- Job: closes one end of a disconnector's welded frame, carries a shaft bearing and rests on the cubicle.
- Datum: x from the part's middle, to the right as seen from outside, y outward from its inner face, z up from the mounting face.
- Two channel rails, 90 wide and 40 deep, are welded square to the inner face at x = ±175, tops at z = 70.
- A cubicle member lies under the part; M16 bolts at x = ±175, y = 35, with 5 mm of adjustment either way along x.
- Shaft axis at x = -98, z = 38. A 39 mm bush passes through; its 62 mm housing sits on the outer side, held by three M4, evenly spaced on a 51 mm circle, one of them straight toward -x.
- Two M8 stop screws at x = -136 and -60, y = 36, push down with up to 3.0 kN. Each is held in a tapped boss, 16 mm across and 8 high, welded on top of the foot. Their tips come down to z = 2.7.
- Indoors. 300 a year.

The part needs an upright wall for rails and bearing, and a flat foot for the bolts. A hot-rolled 70 x 70 x 6 angle in S235 is both, and it welds well, so I saw it to length and mill only holes, corners and a spot face. At 440 mm it ends flush with the rails' outer edges.

The foot points outward, where the mounting bolts can be reached. Its slots are 18 x 28 mm along x, which gives the adjustment.

The angle's 8 mm root radius reaches up to z = 14, but the bearing housing starts at z = 7. A 63 mm spot face cuts the radius away so that the housing sits flat. The bush hole is 39.2 mm.

Under the stop screws the foot has plain 9 mm holes, because the screw tips dip into its thickness. The upper corners of the upright leg are rounded to 8 mm.

CAD program (CadQuery, mm):

```python
"""Stop end member. The inner face lies at y = 0 and outward is -y here, so the brief's y values change sign."""

import cadquery as cq

frame_length = 440
angle_leg, angle_wall, angle_root, angle_corner = 70, 6, 8, 8  # hot-rolled angle 70 x 70 x 6
slot_width, slot_length, slot_offset = 18, 28, 35  # for two M16 bolts, 350 apart
post_x = 175
shaft_x = -98
shaft_height = 38
housing_d = 62
housing_circle = 51
housing_screw_start = 60
housing_thread = 4
bush_hole = 39.2
spot_face_d = housing_d + 1
stop_pitch = 76
stop_offset = 36
stop_thread = 8
clear = {4: 4.5, 6: 6.6, 8: 9, 10: 11, 12: 13.5, 16: 17.5}

corners = [(0, 0), (-angle_leg, 0), (-angle_leg, angle_wall), (-angle_wall, angle_wall), (-angle_wall, angle_leg), (0, angle_leg)]
member = (
    cq.Workplane("YZ", origin=(-frame_length / 2, 0, 0))
    .polyline(corners)
    .close()
    .extrude(frame_length)
    .edges(cq.selectors.NearestToPointSelector((0, -angle_wall, angle_wall)))
    .fillet(angle_root)
    .edges("|Y and >Z")
    .fillet(angle_corner)
)

slots = (
    cq.Workplane("XY")
    .pushPoints([(-post_x, -slot_offset), (post_x, -slot_offset)])
    .slot2D(slot_length, slot_width)
    .extrude(angle_wall)
)
stop_holes = (
    cq.Workplane("XY")
    .pushPoints([(shaft_x - stop_pitch / 2, -stop_offset), (shaft_x + stop_pitch / 2, -stop_offset)])
    .circle(clear[stop_thread] / 2)  # under the stop screws
    .extrude(angle_wall)
)
member = member.cut(slots).cut(stop_holes)

bearing = cq.Workplane("XZ", origin=(shaft_x, -angle_wall, shaft_height))
member = (
    member.cut(bearing.circle(spot_face_d / 2).extrude(angle_root))  # spot face for the bearing
    .cut(bearing.circle(bush_hole / 2).extrude(-angle_wall))
    .cut(
        bearing.polarArray(housing_circle / 2, housing_screw_start, 360, 3)
        .circle(housing_thread / 2)
        .extrude(-angle_wall)
    )
)

result = member
```
